Air must be held in where a hexagonal cylinder rod comes out. The rod slides 25 mm at up to 500 mm/s and also rotates, taking this seal and its carrier round with it.

- Rod: 12.2 mm across flats, corners of 1.5 mm radius, ground and greased.
- Datum: the flat lower end of a steel guide above the seal. Its hexagonal hole is 12.35 mm across flats, widening to 13.25 mm at this face. A slot crosses this face through the axis, square to two opposite flats of the hexagon, 2.4 mm wide at the mouth and 1 mm deep, with sides sloping 10°.
- The carrier's seat is 19 mm in diameter and reaches 4 mm below the datum. The seal is pushed in from below through a 17.4 mm mouth.
- Pressure comes from below, 0.15 to 0.7 MPa, dry, 0 to 60 °C.
- Quantity: 1,000 a year.

A round lip cannot follow a hexagon, so the packing is moulded with the rod's own outline. NBR suits the grease and temperature, and it folds enough to pass the 17.4 mm mouth. At 1,000 a year a small compression mould is reasonable.

It is a U-section with its cup facing the air, so rising pressure presses both lips harder. The inner lip is an even 1.2 mm thick around flats and corners, and its tip leans in by 0.3 mm to seal at low pressure. The outer lip spreads to 19.6 mm in the 19 mm seat. The cup is 2 mm deep.

Without its lugs the packing is 3.6 mm high in a 4 mm room, so the lips are not crushed endwise. The heel lies on the steel guide. The hole's wide mouth leaves 0.5 mm per side unsupported, to be tested at 0.7 MPa. Two lugs on the heel, 2.2 mm wide and 0.8 mm high, fit the slot and make the packing turn with the guide.

The part in CadQuery (millimetres):

```python
"""Rod packing. A U-packing whose even inner lip follows the rod's rounded hexagon; its cup looks down, toward the air.

The tips of its lips lie on z = 0; the datum, the guide's lower end, is at z = 3.6, where the heel lies.
"""

import math

import cadquery as cq

EDGE = 0.3  # the cup narrows toward its floor by this much at its outer wall, and by half of it at its inner wall
HEX_AF = 12.2
HEX_R = 1.5
PACKING_H = 3.6
PACKING_SEAT_D = 19
PACKING_LIP, PACKING_LIP_T, PACKING_CUP_D, PACKING_CUP_H = 0.3, 1.2, 17.2, 2  # how far the lips are bent in; the inner lip's thickness; the cup
LUG_W = 2.2
LUG_H = 0.8
LUG_L = 2.2
LUG_AT = 7.9
LUG_DRAFT = 10


def rounded_hexagon(af, radius):
    corner_radius = af / 2 / math.cos(math.radians(30))
    return cq.Sketch().regularPolygon(corner_radius, 6, angle=30).vertices().fillet(radius).reset()


def rod_outline(offset=0.0):
    """The rod's hexagon, or a line parallel to it."""
    return rounded_hexagon(HEX_AF + 2 * offset, HEX_R + offset)


def rod_loft(height, bottom, top):
    """A body from z = 0 up to height, between two lines parallel to the rod's hexagon."""
    return (
        cq.Workplane("XY")
        .placeSketch(rod_outline(bottom), rod_outline(top).moved(cq.Location(cq.Vector(0, 0, height))))
        .loft()
    )


def lug(length):
    """A lug of the packing along y, standing on z = 0."""
    top_w = LUG_W - 2 * LUG_H * math.tan(math.radians(LUG_DRAFT))
    return (
        cq.Workplane("XZ")
        .polyline([(-LUG_W / 2, 0), (LUG_W / 2, 0), (top_w / 2, LUG_H), (-top_w / 2, LUG_H)])
        .close()
        .extrude(length / 2, both=True)
    )


lip = PACKING_LIP_T - PACKING_LIP
cup = cq.Workplane(
    obj=cq.Solid.makeCone(PACKING_CUP_D / 2, PACKING_CUP_D / 2 - EDGE, PACKING_CUP_H)
).cut(rod_loft(PACKING_CUP_H, lip, lip + EDGE / 2))

part = (
    cq.Workplane(obj=cq.Solid.makeCone(PACKING_SEAT_D / 2 + PACKING_LIP, PACKING_SEAT_D / 2, PACKING_H))
    .cut(rod_loft(PACKING_H, -PACKING_LIP, 0))
    .cut(cup)
)
for s in (-1, 1):
    part = part.union(lug(LUG_L).translate((0, s * LUG_AT, PACKING_H)))

result = part
```
